Before a truck's hood can be lifted off, a fitter must reach through its front face and part a plug. Please design the lid for that opening; 300 a year, painted to match the hood.

Measure down the sloping front face from its upper bend, and sideways from the centreline.

- Opening: starts at 158 mm, ±172 mm wide with corners of 40 mm radius, and widens to ±190 mm at 246 mm. From there it is ±222 mm wide and runs out through the hood's foot.
- The face ends at 255 mm, where it meets another cover.
- M4 nuts are set in the hood at ±50 mm, 149 mm down, and at ±200 mm, 232 mm down.

The lid carries no load, but it is at knee height and gets touched.

With no load to carry, the lid can be a flat sheet laid on the hood. I cut it from 1.52 mm DC01, which takes the same paint as the hood; it needs no fold and no tool.

It runs from 140 to 255 mm down the face, so it laps the top of the opening by 18 mm and closes it down to the foot. The width grows from ±196 mm at the top to ±219 mm at the bottom. That gives about 27 mm of lap beside the opening, room for the outer screws, and leaves 4 to 5 mm open each side in the wide part at the foot, or 7 mm at the very bottom, where the lid's corners are rounded.

The upper corners have a 55 mm radius, larger than the opening's, so that no point sticks out where people brush past. The lid reads as an arch. The two lower corners have a 3 mm radius; without it they would be sharp points of 79°, 1.5 mm proud of the hood. For the same reason all cut edges are deburred and broken by about 0.3 mm before painting.

Four 5 mm holes match the M4 nuts. The upper pair sits 9 mm from both the lid's edge and the opening, in the middle of the lap.

The model, in FreeCAD:

```python
"""Service hatch."""

import FreeCAD as App
import Part
from FreeCAD import Vector

T2 = 1.52
ARCH_SCREWS = [(-50, 149), (50, 149), (-200, 232), (200, 232)]


def upright_edges(shape, y):
    return [e for e in shape.Edges
            if abs(e.CenterOfMass.z - T2 / 2) < 1e-4 and abs(e.CenterOfMass.y - y) < 1e-4]


def make_service_hatch():  # all cut edges are deburred and broken by 0.3 before painting
    corners = [(219, 255), (196, 140), (-196, 140), (-219, 255)]
    points = [Vector(x, y, 0) for x, y in corners]
    outline = Part.makePolygon(points + points[:1])
    part = Part.Face(outline).extrude(Vector(0, 0, T2))
    part = part.makeFillet(3, upright_edges(part, 255))
    part = part.makeFillet(55, upright_edges(part, 140))
    holes = [Part.makeCylinder(5 / 2, T2 + 2, Vector(x, y, -1)) for x, y in ARCH_SCREWS]
    return part.cut(holes)


result = make_service_hatch()
Part.show(result)
```
